- Job: an upright cross wall in a floor-cleaning robot. It carries the tank tray above the base pan. One shape serves three places; in two of them an actuator hangs from it.
- Datum: the pan's top, the middle of the machine, the wall's front face.
- Tray: underside 262 mm up; M6 bolts 241 mm to each side, 22 mm behind the front face.
- Actuator fork: its back, 34 wide and 25 high, is centred 135 mm up, on the front or the rear face. It pulls up or down with 1,500 N at stall, 32 mm from the face.
- Tray and full tanks: up to 1,000 N down.
- Cables run fore and aft through it, 20 to 45 mm up, from 50 to 200 mm each side of the middle.
- Damp interior, splashes possible.
- 900 a year.

The wall has to carry little weight but a strong local twist, and must let the harness through. Laser-cut, folded S235 does this without tooling, and it can be welded to the pan and coated with it.

- Two windows, 180 × 228 mm, start 10 mm above the pan and clear the cable lanes. They leave an 84 mm post in the middle for the fork.
- The stalled actuator twists that post with 1,500 N × 32 mm = 48 N m, half of it going up and half down. In 4 mm sheet that gives 24,000 / (84 × 4² / 6) = 107 MPa. In 3 mm it would be 190 MPa, too near the yield point of 235 MPa.
- A lip, 36 mm deep, is folded to the rear at the top. It gives the tray a seat, takes its two bolts in 6.6 mm holes, and stiffens the narrow strip above the windows.
- The wall is 500 mm wide, so that the bolts stand 9 mm inside its ends.

CAD program (build123d, mm):

```python
"""Bulkhead."""

import functools
from build123d import *

SIDES = (-1, 1)  # right, left
CLEAR = {3: 3.4, 4: 4.5, 5: 5.5, 6: 6.6, 8: 9, 10: 11}  # clearance holes, ISO 273 medium
PAN_TOP = 290
BULKHEAD_T = 4
BULKHEAD_HALF = 250
BULKHEAD_LIP = 36
WINDOW_AT, WINDOW_SIZE = [(s * 132, 414) for s in SIDES], (180, 228, 12)  # in each bulkhead: y, z; width, height, corner radius
TRAY_TOP = 555
TRAY_T = 3
TRAY_BOLT = (22, 241)


def outline(points, radius=0):
    """A polygon of (x, y) or (x, y, corner radius)."""
    with BuildSketch(mode=Mode.PRIVATE) as sketch:
        corners = [p[:2] for p in points]
        turning = sum(a[0] * b[1] - a[1] * b[0] for a, b in zip(corners, corners[1:] + corners[:1]))
        Polygon(*(corners if turning > 0 else corners[::-1]), align=None)
        for p in points:
            if r := p[2] if len(p) > 2 else radius:
                fillet(sketch.vertices().sort_by_distance((p[0], p[1], 0))[0], r)
    return sketch.sketch


def bent(points, thickness):
    """The section of a folded sheet, with the metal to the left of the points. The inside radius is one thickness, and a quarter more from 6 mm."""
    radius = thickness * (1.25 if thickness >= 6 else 1)
    ways = [(Vector(*b) - Vector(*a)).normalized() for a, b in zip(points, points[1:])]
    right, left = [], []
    for p, a, b in zip(points, ways[:1] + ways, ways + ways[-1:]):
        turn, q = round(a.cross(b).Z), Vector(*p) + Vector(-a.Y - b.Y, a.X + b.X) * (thickness / (1 + a.dot(b)))
        right.append((*p, turn and radius + thickness * (turn > 0)))
        left.append((q.X, q.Y, turn and radius + thickness * (turn < 0)))
    return outline(right + left[::-1])


def rod(d, low, high, places=(Pos(),), mode=Mode.ADD):
    """A cylinder along the z axis of each place."""
    with Locations(*(place * Pos(0, 0, (low + high) / 2) for place in places)):
        Cylinder(d / 2, high - low, mode=mode)


def holes(places, d, depth):
    """Holes that enter at each place, against its z axis."""
    rod(d, -depth, 0.5, places, Mode.SUBTRACT)


@functools.cache
def make_bulkhead():
    """Built on its front face, x = 0, with the lip behind it. Heights count from the floor, 290 mm below the pan's top."""
    top = TRAY_TOP - TRAY_T
    with BuildPart() as bulkhead:
        extrude(Plane.XZ * bent([(0, PAN_TOP), (0, top), (-BULKHEAD_LIP, top)], BULKHEAD_T), BULKHEAD_HALF, both=True)
        with BuildSketch(Plane.YZ), Locations(*WINDOW_AT):
            RectangleRounded(*WINDOW_SIZE)
        extrude(amount=-BULKHEAD_T, mode=Mode.SUBTRACT)
        holes([Pos(-TRAY_BOLT[0], s * TRAY_BOLT[1], top) for s in SIDES], CLEAR[6], BULKHEAD_T)
    return bulkhead.part


result = make_bulkhead()
```
